Design the head that closes a lift cylinder, guides its rod and ends its stroke. Heights are from the face of the cylinder's flange, which is square to the bore.

Bore 80 H8, rod 56 f7, chromed. The flange has four M10 threads on a 132 mm circle. M16 cap screws with 24 mm heads stand at its corners, 62 mm out both ways. The rod-side port enters the bore from 97 to 107 mm down. The piston must stop with its top 96 mm down; that top is a flat ring out to 70 mm diameter. The lowered load comes to 50 mm above the face.

Pressure reaches 210 bar, so the piston can arrive with 106 kN. In a hard stop the raised rod gets 16 kN sideways, 260 mm up; the piston guides it 126 mm down. Dusty workshop. 48 a year.

The stop position sets the length: a spigot 96 mm deep in the bore, which ends 1 mm above the port. The piston lands on a ring from 58.2 to 70 mm at 89 MPa. That is compression, which suits any cast iron. But the screws hold the flange 24 mm outside its neck, so it bends: 106000 x 24 / (3.14 x 84 x 20² / 6) = 145 MPa of tension at the neck's foot. Grey iron, which breaks at 200 to 250 MPa without yielding, is too weak for that at a sharp corner; the bar must be ductile iron EN-GJS-500-7, which yields at about 300 MPa. The piece is turned from continuous-cast bar, with spigot, bore and grooves in one chucking, so they run true.

Three guide-ring grooves 15 mm wide hold the rod, two of them near the top, where the side force acts. There 16 kN becomes 16 x 386 / 102 = 61 kN, or about 37 MPa on two rings. The bore is 56.2 mm, so the rod runs on the rings.

Above them sit a rod seal and a wiper against dust. The outer groove is 5.55 mm wide, for a 3 mm O-ring and a back-up ring that closes the gap at 210 bar.

The flange is 150 mm across, which clears the M16 heads by 0.7 mm. With its neck the gland stands 30 mm high.

The part in CadQuery (millimetres):

```python
"""Gland."""

import cadquery as cq

CLEAR = {3: 3.4, 5: 5.5, 6: 6.6, 8: 9, 10: 11, 12: 13.5, 16: 17.5, 20: 22, 24: 26}
BORE = 80
GLAND_BOLT_R = 66
GLAND_D, GLAND_T, GLAND_NECK, GLAND_IN, GLAND_BORE = 150, 20, 30, 96, 56.2
ROD_SEAL_GROOVE, GLAND_RING_GROOVES = (66, 2, 10), [(59, -86, -71), (59, -41, -26), (59, -22, -7)]
GLAND_O_SEAT, BACK_UP_T = (75.2, -80, -75.85), 1.4  # O-ring 74 x 3; a back-up ring above it, on the side away from the oil, closes the gap to the barrel
GLAND_O_GROOVE = (*GLAND_O_SEAT[:2], GLAND_O_SEAT[2] + BACK_UP_T)
WIPER_D = 66
WIPER_H = 7


def section(points):
    """Half the section of a round piece, through (diameter, z)."""
    return cq.Workplane("XZ").polyline([(d / 2, z) for d, z in points]).close()


def band(inner, outer, low, high):
    return section([(inner, low), (outer, low), (outer, high), (inner, high)]).revolve(360, (0, 0, 0), (0, 1, 0))


def turned(outer, inner, grooves=(), inner_grooves=()):
    """The round piece between two lines, less grooves."""
    body = section(outer + inner[::-1]).revolve(360, (0, 0, 0), (0, 1, 0))
    for floor, low, high in grooves:
        body = body.cut(band(floor, 2 * floor, low, high))
    for floor, low, high in inner_grooves:
        body = body.cut(band(0, floor, low, high))
    return body


def outside(d, low, high, edge=1):
    return [(d - 2 * edge, low), (d, low + edge), (d, high - edge), (d - 2 * edge, high)]


GLAND_OUT = [(BORE - 2.06, -GLAND_IN), (BORE - 0.06, -GLAND_IN + 3), (BORE - 0.06, 0)] + outside(GLAND_D, 0, GLAND_T) + [(84, GLAND_T), (84, GLAND_NECK - 2), (80, GLAND_NECK)]
GLAND_BORE_LINE = [(GLAND_BORE + 2, -GLAND_IN), (GLAND_BORE, -GLAND_IN + 1), (GLAND_BORE, GLAND_NECK - WIPER_H), (WIPER_D, GLAND_NECK - WIPER_H), (WIPER_D, GLAND_NECK - 0.5), (WIPER_D + 1, GLAND_NECK)]

result = (
    turned(GLAND_OUT, GLAND_BORE_LINE, [GLAND_O_GROOVE], [ROD_SEAL_GROOVE, *GLAND_RING_GROOVES])
    .copyWorkplane(cq.Workplane("XY", origin=(0, 0, GLAND_T)))
    .polarArray(GLAND_BOLT_R, 0, 360, 4)
    .hole(CLEAR[10])
)
```
